Design the blade of a two-bladed folding propeller that turns anticlockwise seen from above, at up to 4,600 rpm, and lifts 44 N in all. It swings on a 5 mm shoulder screw, 17 mm from the shaft, in a slot 5.7 mm high, of which washers take 1.2 mm; the flank of the hub's middle rib stands 8.2 mm from the screw's axis, and the blade must fold 90° to either side past it. The next propeller turns about a centre 597 mm away and its blades are equally long. Rain, dust and rough handling are normal, and 200 are needed a year, closely alike in weight.

Two equal propellers with centres 597 mm apart can be 533 mm across and keep 64 mm between their tips. That puts the tip 249.5 mm from the pivot.

Pull is the main load, an estimated 860 N at full speed, still to be proved by spinning. On the screw it gives 860 / (5 x 4.5) = 38 MPa. Printed nylon is a poor choice for that, so the blade is moulded in PA6 with 30% glass, which also repeats its weight well.

The eye is 4.5 mm thick with an 8 mm radius. A flat sunk 0.8 mm into its back takes the gate, so that its stub can't touch the rib.

Seen from above, the blade is widest, 54 mm, near the root and narrows to 9 mm at the tip, while the pitch angle falls from 20° to 9°. Thickness falls from about 4 mm near the root to 1.6 mm at the tip, and the edges are kept blunt so that the melt fills them.

The part in CadQuery (millimetres):

```python
"""CCW blade."""

import math
import cadquery as cq

EYE_R = 8
EYE_THICK = 4.5
GATE_FLAT = 0.8  # sinks the gate's vestige inside the eye's circle, clear of the hub's rib
SHOULDER_SCREW = (5, 8)
AEROFOIL_STEPS, CAMBER = 8, 0.04
BLADE_EDGE = 1.3  # blunt enough for the melt to fill
BLADE = [  # from the pivot: leading edge, trailing edge, pitch angle, thickness between control points (the blade comes out up to 0.6 thinner), rise, bluntness
    (16, 7.7, -7.7, 0, 4.8, 0, 1), (26, 11, -19, 9, 4.6, 0, 0.6), (38, 14, -32, 17, 4.6, 0, 0.2), (54, 16, -38, 20, 4.5, 0, 0),
    (80, 16, -35, 19, 4.2, 0.5, 0), (115, 14, -28, 16, 3.8, 1.5, 0), (150, 12, -23, 13.5, 3.3, 2.5, 0), (185, 10, -19, 11.5, 2.8, 4, 0),
    (215, 8, -16, 10, 2.4, 5, 0), (235, 5, -15, 9, 2.1, 6, 0), (249.5, -6, -15, 9, 1.7, 6.5, 0)]
SIDES = (1, -1)


def aerofoil(row, hand):
    """Upper and lower curve of a blade section, each from the leading to the trailing edge."""
    x, lead, trail, pitch, thick, lift, blunt = row
    chord, curves = lead - trail, []
    for side in SIDES:
        points = []
        for k in range(-1, AEROFOIL_STEPS + 2):
            f = (1 - math.cos(math.pi * min(max(k + 0.3, 0) / (AEROFOIL_STEPS + 0.6), 1))) / 2
            wing = 2.5 * f ** 0.5 * (1 - f) ** 0.85
            oval = (4 * f * (1 - f)) ** 0.5
            y = lead - f * chord
            middle = lift + y * math.tan(math.radians(pitch)) + (1 - blunt) * CAMBER * chord * 4 * f * (1 - f)
            depth = BLADE_EDGE + (thick - BLADE_EDGE) * (blunt * oval + (1 - blunt) * wing) if 0 <= k <= AEROFOIL_STEPS else 0
            points.append(cq.Vector(x, hand * y, middle + side * depth / 2))
        curves.append(cq.Edge.makeBezier(points))
    return curves


def blade_eye():
    """The flat root of a blade, which turns on the shoulder screw."""
    root = cq.Workplane().box(BLADE[0][0], 2 * EYE_R, EYE_THICK, centered=(False, True, True))
    bore = cq.Workplane().cylinder(EYE_THICK, SHOULDER_SCREW[0] / 2 + 0.1)
    gate = cq.Workplane(origin=(-EYE_R, 0, 0)).box(2 * GATE_FLAT, 2 * EYE_R, EYE_THICK)
    return cq.Workplane().cylinder(EYE_THICK, EYE_R).union(root).cut(bore).cut(gate)


hand = 1

sections = [cq.Wire.assembleEdges(aerofoil(row, hand)) for row in BLADE]
blade = cq.Workplane(obj=cq.Solid.makeLoft(sections)).union(blade_eye())

result = blade
```
